Three V-belts drive this headstock shaft with 31.5 N m up to 1,650 rpm, falling to 14 N m at 3,750 rpm, and it drives a sliding gear cluster on a parallel shaft 95 mm away. From the outer face of the belt pulley, the pulley (bore 30, pulling about 900 N at 31.5 mm) covers 0 to 63 mm, a 30 mm lip seal 64 to 71, a 6206 bearing 76 to 92, the cluster's 58-tooth wheel of module 2.5 339 to 361 in the low range, from where it slides 52 mm toward the pulley, a 32-tooth gear with a 30 mm bore 364 to 398, and a 6204 bearing, whose inner ring is 28.6 mm across, 477 to 491. The shaft is put in from the pulley end through a 55 mm bore, while the 32-tooth gear is already waiting inside; beyond the seal it runs in oil, and the yearly need is 300.

A 58-tooth wheel at 95 mm leaves 18 teeth for the pinion, with a root of 38.75 mm. A loose pinion on a 30 mm seat would keep only 1.1 mm over its keyway, so the teeth are cut on the shaft. That decides the material: 16MnCr5, turned, hobbed, case-hardened and ground on its seats.

The pinion is 50 mm over its tips and passes the 55 mm bore. To its right the diameters only fall, from 36 to 30, 26 and 20 mm, so the waiting gear slides on as the shaft comes in.

The 58-tooth wheel slides into the pinion from the pulley's side, and square tooth ends would catch and chip. So that end of the pinion has a bevel of 1 mm at 45 degrees on tips and flanks, cut before hardening; 21 of its 22 mm keep the full tooth. The wheel needs the same bevel on its end away from the pulley, which enters first; this is asked of its designer.

The 36 mm middle gives a 3 mm shoulder to the 6206 at one end and to the gear at the other. It also lies below the tooth roots, so the hob runs out freely. The 26 mm collar touches only the inner ring of the 6204.

At the 6206 the belts bend the 30 mm end with 900 N x 52.5 mm / 2,650 mm³ = 18 N/mm². Key seats of 50 and 28 mm take pulley and gear. The cut for the pulley's key runs out to 16 mm from the axis: the ground surface lies at 15.005 mm, and a cut that ended at the nominal 15 mm would leave a sliver 0.8 mm wide and at most 0.005 mm thick along its middle.

CAD program (FreeCAD, mm):

```python
"""Input shaft."""

import math
import FreeCAD as App
import Part
from FreeCAD import Vector

UP = Vector(0, 0, 1)

KEY = {30: (8, 7, 4, 3.3)}  # by shaft: width, height, depth in the shaft, in the hub
K5 = 0.01
BACKLASH = 0.12
MAIN_MODULE = 2.5
BACK_X = (373, 395)
HIGH_X = (398, 420)
INPUT_BOSS_X = 110
SEAT_END = 525
PULLEY_X = (34, 97)


def polar(radius, angle):
    return Vector(radius * math.cos(math.radians(angle)), radius * math.sin(math.radians(angle)), 0)


def stepped(start, *steps, edge=0.5):
    """A shaft along z: each step is (diameter, where it ends); both ends are chamfered."""
    points, z = [], start
    for d, end in steps:
        points += [(d / 2, z), (d / 2, end)]
        z = end
    first, last = points[0][0], points[-1][0]
    points = [(0, start), (first - edge, start), (first, start + edge), *points[1:-1],
              (last, z - edge), (last - edge, z), (0, z), (0, start)]
    profile = Part.Face(Part.makePolygon([Vector(r, 0, h) for r, h in points]))
    return profile.revolve(Vector(0, 0, 0), UP, 360)


def keyseat(shaft, span, out=0):
    """out: how far it goes on beyond the shaft's nominal radius."""
    width, _, deep, _ = KEY[shaft]
    x, r = shaft / 2 - deep, width / 2
    low, high = span[0] + r, span[1] - r
    slot = Part.Wire([
        Part.LineSegment(Vector(x, r, low), Vector(x, r, high)).toShape(),
        Part.Arc(Vector(x, r, high), Vector(x, 0, span[1]), Vector(x, -r, high)).toShape(),
        Part.LineSegment(Vector(x, -r, high), Vector(x, -r, low)).toShape(),
        Part.Arc(Vector(x, -r, low), Vector(x, 0, span[0]), Vector(x, r, low)).toShape(),
    ])
    return Part.Face(slot).extrude(Vector(deep + out, 0, 0))


def tooth_outline(module, count, height, inset=0):
    """Involute teeth of 20 degrees, one of them on +x; inset: how far tips and flanks stand back."""
    pitch, pressure = module * count / 2, math.radians(20)
    thick = module * math.pi / 2 - BACKLASH
    base, tip, root = pitch * math.cos(pressure), pitch + module - inset, pitch - 1.25 * module

    def half(r):
        roll = math.acos(min(base / r, 1))
        return math.degrees(thick / (2 * pitch) - inset / r + math.tan(pressure) - pressure - math.tan(roll) + roll)

    edges = []
    for k in range(count):
        at = 360 * k / count
        root_1, root_2 = polar(root, at - half(base)), polar(root, at + half(base))
        foot_1, middle_1, tip_1 = [polar(r, at - half(r)) for r in (base, pitch, tip)]
        foot_2, middle_2, tip_2 = [polar(r, at + half(r)) for r in (base, pitch, tip)]
        next_root = polar(root, at + 360 / count - half(base))
        edges += [
            Part.LineSegment(root_1, foot_1).toShape(),
            Part.Arc(foot_1, middle_1, tip_1).toShape(),
            Part.LineSegment(tip_1, tip_2).toShape(),
            Part.Arc(tip_2, middle_2, foot_2).toShape(),
            Part.LineSegment(foot_2, root_2).toShape(),
            Part.LineSegment(root_2, next_root).toShape(),
        ]
    outline = Part.Wire(edges)
    outline.translate(UP * height)
    return outline


def teeth(module, count, span, bevel):
    """A toothed wheel along z; its teeth are bevelled at span[0]."""
    sections = [
        tooth_outline(module, count, span[0], bevel),
        tooth_outline(module, count, span[0] + bevel),
        tooth_outline(module, count, span[1]),
    ]
    return Part.makeLoft(sections, True, True)  # a solid, ruled from section to section


def z(x):
    return x - PULLEY_X[0]


shaft = stepped(0, (30 + K5, z(INPUT_BOSS_X + 16)), (36, z(HIGH_X[0])), (30, z(SEAT_END - 18)), (26, z(SEAT_END - 14)), (20 + K5, z(SEAT_END)))
# the 58-tooth wheel slides in over the bevelled end
shaft = shaft.fuse(teeth(MAIN_MODULE, 18, (z(BACK_X[0]), z(BACK_X[1])), bevel=1)).removeSplitter()
shaft = shaft.cut(keyseat(30, (6, 56), out=1))
shaft = shaft.cut(keyseat(30, (z(HIGH_X[0] + 3), z(HIGH_X[0] + 31)), out=1))

result = shaft
Part.show(result)
```
